A circuit breaker's closing spring pushes up against this part with 25.2 kN, and with 8.8 once it is spent. From the spring's axis, x runs right and y rearward, in mm.

- Front plate: its lower edge bears on top, y 40 to 65; M10 threads at x -123.9 and 101.1.
- Rear plate: face at y 205; M10 screws at the same x, 10 below that edge.
- Spring: its 190 guide tube hangs below. Three M12 screws set its top ring, 126/182, 0 to 12 down.
- Shock absorber: at the tube's foot, 870 N m over 25 mm. It stops the spring as the breaker closes, and so pulls the tube down.
- Spring rod: 20 thick along y, sweeping 62 to each side.
- Gear motor: 104 wide about x 0, from the rear plate to y 109. To come out it moves 6 forward, then down.
- Guard pane: at y -115, M6 at x -83.9 and 16.1.

Part and spring come out forward together. Room: x -161 to 150, but only to 126 through the cabinet's door. 300 a year.

The spring pulls nothing here; it pushes a flat plate up against the front plate's edge. So I cut the deck by laser from 20 mm S355, 252 x 320 mm, then drill and tap it and paint it with its tube.

The spring acts 40 mm ahead of that edge, and the rear screws hold the deck 165 mm behind it: 25.2 x 40/165 = 6.1 kN. Beside the motor only two legs remain, 140 mm wide together: 6100 x 105/(140 x 20²/6) = 69 MPa.

As the breaker closes, the absorber pulls the other way: at its full 870 N m, 870/0.025 = 35 kN on average, and about half as much again at its peak, 52. The spent spring still pushes up with 8.8, which leaves 43. The front screws, 52.5 mm behind the axis, then carry 43 x 205/152.5 = 58 kN, and the right one, which is nearer to the axis, takes 58 x 123.9/225 = 32 of it. An M10 of class 8.8 stands 33.7, which is too near, so both must be of class 10.9, which stands 48. The rear screws hold 43 x 52.5/152.5 = 15 kN, and the legs see 15000 x 105/(140 x 20²/6) = 169 MPa. That is the most they get, and S355 of this thickness yields at 345.

- **Motor notch:** 112 mm wide and open to the rear, ending at y 100. That leaves the motor 9 mm to move forward before it drops.
- **Rod slot:** 140 x 30 mm, 8 mm clear of the rod's sweep at each end.
- **Setting screws:** on a 152 mm circle, nearly over the middle of the ring. Two stand 23.5 mm behind the axis. Evenly spaced they would be at 38, with their nuts in the front plate.
- **Edges:** M10 threads at the rear and M6 in front, at half thickness.

The model, in build123d:

```python
"""Closing deck.

x and y count from the breaker's middle: the spring's axis is at x 263.9, y -140. z = 0 is the underside.
A size that ends in _W runs forward, toward -y.
"""

import math
from build123d import *

def polar(radius, angle, about=(0, 0)):
    return (about[0] + radius * math.cos(math.radians(angle)), about[1] + radius * math.sin(math.radians(angle)))


def shifted(point, by):
    return (point[0] + by[0], point[1] + by[1])


def grid(xs, ys):
    return [(x, y) for x in xs for y in ys]


SWING = 60
INNER_CRANK = 120
SHAFT_X, SHAFT_Z = INNER_CRANK * math.cos(math.radians(SWING / 2)), 1495
LINK_W = 140
LINK_ROD_START = 71
DRIVE_ROD = 253
DRIVE_Z = SHAFT_Z - DRIVE_ROD - 2 * LINK_ROD_START
SHAFT_SPACING = 160
PLATE_T = 25
CAM_AT = (SHAFT_X + SHAFT_SPACING, DRIVE_Z)
FRONT_W, REAR_W = 75, -65  # the inner faces of the side plates
PLATE_RIGHT = 380
DECK_TOP = 900
DECK_T = 20
DECK_Z = DECK_TOP - DECK_T
DECK_SCREW_XS = (-100, 90, 140, 365)
CLOSING_DECK_LEFT = 128
MOTOR_WAY_W = 40
DECK_SCREWS, DECK_HOLES = grid(DECK_SCREW_XS, (DECK_Z + DECK_T / 2,)), grid(DECK_SCREW_XS, (-FRONT_W - PLATE_T / 2,))
GUARD_TAP = 14
DECK_W = LINK_W + 115
APRON_SCREWS = grid((0, 180, 280), (DECK_Z + DECK_T / 2,))
CLOSING_SPRING_D = 178
CLOSING_WIRE = 26
OPENING_SPRING_D = 166
OPENING_WIRE = 23
OPENING_X = -8
CLOSING_AXIS, OPENING_AXIS = (CAM_AT[0], -LINK_W), (OPENING_X, -LINK_W)
CLOSING_SETTERS, OPENING_SETTERS = ([polar(coil / 2, angle, axis) for angle in (18, 162, 270)] for coil, axis in ((CLOSING_SPRING_D - CLOSING_WIRE, CLOSING_AXIS), (OPENING_SPRING_D - OPENING_WIRE, OPENING_AXIS)))
WHEEL_MODULE = 3
WHEEL_TEETH = 84
GEAR_MODULE = 2.5
GEAR_TEETH = 66
PINION_TEETH = 18
LAY_AT = shifted(CAM_AT, (0, -WHEEL_MODULE * (WHEEL_TEETH + PINION_TEETH) / 2))
MOTOR_AT = shifted(LAY_AT, (0, -GEAR_MODULE * (GEAR_TEETH + PINION_TEETH) / 2))
MOTOR_HEAD = 104
PITCHES = {3: 0.5, 4: 0.7, 5: 0.8, 6: 1, 8: 1.25, 10: 1.5, 12: 1.75, 16: 2}  # ISO 261, coarse
CLEARANCE = {4: 4.5, 5: 5.5, 6: 6.6, 8: 9, 10: 11, 12: 13.5, 16: 17.5}  # ISO 273, medium
UP = (Align.CENTER, Align.CENTER, Align.MIN)
MIDDLE = ((0, 0),)


def outline(*corners, on=Plane.XY):
    """A closed sketch through corners (x, y), or (x, y, radius) where one is rounded."""
    spots, turns = [Vector(c[0], c[1]) for c in corners], []
    for k, corner in enumerate(corners):
        here = spots[k]
        if len(corner) == 2:
            turns.append([here])
            continue
        back, ahead = (spots[k - 1] - here).normalized(), (spots[(k + 1) % len(spots)] - here).normalized()
        half, radius = math.acos(back.dot(ahead)) / 2, corner[2]
        reach = radius / math.tan(half)
        turns.append([here + back * reach, here + (back + ahead).normalized() * (radius / math.sin(half) - radius), here + ahead * reach])
    return joined(turns, on)


def joined(turns, on=Plane.XY):
    """A closed sketch of points and three-point arcs, with straight lines between them."""
    with BuildSketch(on) as sketch:
        with BuildLine():
            for k, turn in enumerate(turns):
                if (Vector(turns[k - 1][-1]) - Vector(turn[0])).length > 1e-6:
                    Line(turns[k - 1][-1], turn[0])
                if len(turn) == 3:
                    ThreePointArc(*turn)
        make_face()
    return sketch.sketch


def pane(width, height, corner=0, at=(0, 0), on=Plane.XY):
    with BuildSketch(on) as sketch:
        with Locations(at):
            RectangleRounded(width, height, corner) if corner else Rectangle(width, height)
    return sketch.sketch


def boss(diameter, start, end, at=MIDDLE, on=Plane.XY, mode=Mode.ADD):
    """Rounds on the piece that is being built, from start to end along the normal of a plane."""
    with Locations(*[on.location * Pos(x, y, min(start, end)) for x, y in at]):
        Cylinder(diameter / 2, abs(end - start), align=UP, mode=mode)


def bore(diameter, start, end, at=MIDDLE, on=Plane.XY):
    boss(diameter, start, end, at, on, Mode.SUBTRACT)


def core_hole(size, pitch=None):
    return math.ceil(round(10 * (size - (pitch or PITCHES[size])), 3)) / 10


def tapped(size, face, end, at=MIDDLE, on=Plane.XY, pitch=None, pointed=False):
    """Blind threads from a face to their end; the core holes go three pitches further, and may show the drill's point."""
    core, way = core_hole(size, pitch), math.copysign(1, end - face)
    bottom = end + way * 3 * (pitch or PITCHES[size])
    bore(size, face, end, at, on)
    bore(core, face, bottom, at, on)
    if pointed:
        with Locations(*[on.location * Location((x, y, bottom), (90 - 90 * way, 0, 0)) for x, y in at]):
            Cone(core / 2, 0, core / 2 * math.tan(math.radians(20)), align=UP, mode=Mode.SUBTRACT)


EDGE_TAP = 23


def deck_holes(left, right):
    """A deck's share of the screws into the front plate, and the x of those through the rear plate and the spring guard."""
    return [at for at in DECK_HOLES if left < at[0] < right], *([x for x, _ in spots if left < x < right] for spots in (DECK_SCREWS, APRON_SCREWS))


def spring_deck(corners, openings, setters):
    """Cut from plate and drilled. Four screws free it, and it comes out at the front door with its tube and its spring, which a jack screw in the absorber's thread holds."""
    front, rear, guard = deck_holes(corners[0][0], corners[1][0])
    with BuildPart() as deck:
        extrude(outline(*corners), DECK_T)
        for opening in openings:
            extrude(pane(*opening), DECK_T, mode=Mode.SUBTRACT)
        bore(CLEARANCE[10], 0, DECK_T, front)
        bore(12, 0, DECK_T, setters)
        tapped(10, REAR_W, REAR_W + EDGE_TAP, grid(rear, (DECK_T / 2,)), Plane.XZ)
        tapped(6, DECK_W, DECK_W - GUARD_TAP, grid(guard, (DECK_T / 2,)), Plane.XZ)
    return deck.part


back, left, right = -REAR_W, MOTOR_AT[0] - MOTOR_HEAD / 2 - 4, MOTOR_AT[0] + MOTOR_HEAD / 2 + 4
motor_way = [(right, back), (right, -MOTOR_WAY_W, 6), (left, -MOTOR_WAY_W, 6), (left, back)]
corners = [(CLOSING_DECK_LEFT, -DECK_W, 20), (PLATE_RIGHT, -DECK_W, 90), (PLATE_RIGHT, back), *motor_way, (CLOSING_DECK_LEFT, back)]

result = spring_deck(corners, [(140, 30, 10, CLOSING_AXIS)], CLOSING_SETTERS)
```
